- This part sets the distance between a ball bearing and a worm wheel on a slow output shaft.
- Measure from the bearing's inner ring face, z = 0. The wheel's hub begins at z = 19.
- Shaft between them: 29.98 mm. The bearing's 35 mm seat ends at z = -0.5.
- Inner ring: 35 mm bore with a 1 mm chamfer. Its rubber seal begins at about 43.5 mm diameter and must stay untouched.
- Wheel hub: 30 mm bore, 44 mm outside.
- Axial load from the worm: up to 0.7 kN. The part turns with the shaft, at 3 rpm at most, in grease.
- Yearly need: 100.

The shaft is smaller than the bearing's bore, so the wall must be thick enough to reach across the step and still find the ring's face. A 42 mm outside diameter does that and stays clear of the seal. With 0.3 mm chamfers, the contact runs from 37 to 41.4 mm, about 270 mm². At 0.7 kN that is 2.6 MPa, so 6061 is strong enough and steel would only add weight.

The bore is 30.2 mm, which slides over the shaft without claiming to locate on it. Only the 19 mm length matters, because it places the wheel over its worm. The spacer is therefore turned and bored from tube, parted off, and faced to length last.

The model, in build123d:

```python
"""Wheel spacer."""

import math
from functools import cache
from build123d import *

worm_x = 98
gearbox_x = (62, 124)


def closed(arcs):
    """A face from (start, middle, end) arcs, joined by straight lines; a sharp corner has no middle."""
    edges = []
    for (a, m, b), following in zip(arcs, arcs[1:] + arcs[:1]):
        if m is not None:
            edges.append(Edge.make_three_point_arc(a, m, b))
        if (following[0] - b).length > 1e-6:
            edges.append(Edge.make_line(b, following[0]))
    face = Face(Wire(edges))
    return face if face.normal_at().Z > 0 else -face


def outline(points, plane=Plane.XY):
    """A polygon; a corner given as (x, y, r) is rounded."""
    spots, arcs = [Vector(p[0], p[1]) for p in points], []
    for k, p in enumerate(points):
        here = spots[k]
        if len(p) < 3:
            arcs.append((here, None, here))
            continue
        u, v = (spots[k - 1] - here).normalized(), (spots[(k + 1) % len(spots)] - here).normalized()
        half = math.acos(u.dot(v)) / 2
        back = p[2] / math.tan(half)
        arcs.append((here + u * back, here + (u + v).normalized() * (p[2] / math.sin(half) - p[2]), here + v * back))
    return plane * closed(arcs)


def stepped(steps, start=0.0, bore=0.0, edge=0.5):
    """The half section of a turned piece from (diameter, to z) steps, with a chamfer at each end and on each shoulder."""
    points, z = [], start
    for k, (d, to) in enumerate(steps):
        before, after = steps[k - 1][0] if k else 0, steps[k + 1][0] if k + 1 < len(steps) else 0
        points += [(d / 2 - edge, z), (d / 2, z + edge)] if edge and d - before > 3 * edge else [(d / 2, z)]
        points += [(d / 2, to - edge), (d / 2 - edge, to)] if edge and d - after > 3 * edge else [(d / 2, to)]
        z = to
    return outline([(bore / 2, start), *points, (bore / 2, z)], Plane.XZ)


def sleeve(d, bore, length):
    with BuildPart() as part:
        revolve(stepped([(d, length)], bore=bore, edge=0.3), Axis.Z)
    return part.part


@cache
def make_wheel_spacer():
    return sleeve(42, 30.2, worm_x - 14 - gearbox_x[0] - 3)


result = make_wheel_spacer()
```
